Two gears in a robot's lift drive stand 200 mm apart and must turn the same way at the same speed; this one links them from the midpoint. Both have 40 teeth of module 2.5 and are 14 mm wide. It runs on a ball bearing, 80 mm outside and 13 mm wide, whose inner ring sits on a fixed pin; a shoulder may touch the outer ring only beyond 75 mm diameter. Each mesh carries up to 6.5 kN, in both directions, so the bearing sees 13 kN. The greased housing gives 109 mm diameter and 19 mm depth. Plan for 300 a year.

The positions leave no choice of teeth: 100 mm to each neighbour means 40 of module 2.5. What remains is to fit a large bearing inside them.

The root circle is 93.75 mm and the bearing 80, so the rim is 6.9 mm thick. That is 1.2 times the tooth height, about the least that supports a tooth properly. Every tooth is bent one way by one neighbour and the other way by the next, up to about 476 MPa over the 14 mm contact, so I use case-hardened 16MnCr5.

The gear is 15 mm wide: 13 for the bearing's seat and 2 for a lip with a 75 mm opening, which stops the outer ring and misses the inner one. The seat is ground to 79.97 mm after hardening, for a press fit, because the outer ring turns with the load fixed in direction. The blank is turned and hobbed first. There is no web or hub, since the bearing fills the middle.

The model, in CadQuery:

```python
"""Idler gear."""

import cadquery as cq
from math import acos, cos, pi, radians, sin, tan


def row(first, pitch, count):
    return [first + pitch * i for i in range(count)]


SIDES = (-1, 1)
IDLER_W = 13
IDLER_PRESS = 79.97
IDLER_RELIEF = 75
LEAD = 0.5  # chamfer at the mouth of the bearing's seat, and on the tooth tips at both faces
MODULE, TEETH, BACKLASH = 2.5, 40, 0.15
GEAR_D = MODULE * TEETH
IDLER_GEAR_W = IDLER_W + 2


def gear_outline():
    """Involute teeth, 20 degrees; a tooth stands on +x."""
    pitch_r, pressure = GEAR_D / 2, radians(20)
    base_r, root_r, tip_r = pitch_r * cos(pressure), pitch_r - 1.25 * MODULE, pitch_r + MODULE
    involute = lambda a: tan(a) - a
    half = lambda r: (pi * MODULE / 2 - BACKLASH) / GEAR_D + involute(pressure) - involute(acos(base_r / r))
    start = root_r + 0.35 * MODULE
    flank = [(root_r, half(start) + 0.3 * MODULE / root_r), (root_r + 0.1 * MODULE, half(start) + 0.09 * MODULE / root_r)]
    flank += [(r, half(r)) for r in row(start, (tip_r - start) / 4, 5)]
    polar = lambda r, a: (r * cos(a), r * sin(a))
    outline = cq.Workplane("XY").moveTo(*polar(root_r, -flank[0][1]))
    for a in row(0, 2 * pi / TEETH, TEETH):
        rising, falling = ([polar(r, a + s * h) for r, h in flank] for s in SIDES)
        outline = (
            outline.threePointArc(rising[1], rising[2])
            .threePointArc(rising[4], rising[6])
            .threePointArc(polar(tip_r, a), falling[6])
            .threePointArc(falling[4], falling[2])
            .threePointArc(falling[1], falling[0])
            .threePointArc(polar(root_r, a + pi / TEETH), polar(root_r, a + 2 * pi / TEETH - flank[0][1]))
        )
    return outline.close()


TIP_R = GEAR_D / 2 + MODULE
IDLER_GEAR = [
    (IDLER_PRESS / 2, LEAD),
    (IDLER_PRESS / 2 + LEAD, 0),
    (TIP_R - LEAD, 0),
    (TIP_R, LEAD),
    (TIP_R, IDLER_GEAR_W - LEAD),
    (TIP_R - LEAD, IDLER_GEAR_W),
    (IDLER_RELIEF / 2, IDLER_GEAR_W),
    (IDLER_RELIEF / 2, IDLER_W),
    (IDLER_PRESS / 2, IDLER_W),
]

result = (
    cq.Workplane("XZ")
    .polyline(IDLER_GEAR)
    .close()
    .revolve(360, (0, 0, 0), (0, 1, 0))
    .intersect(gear_outline().extrude(IDLER_GEAR_W), clean=True)
)
```
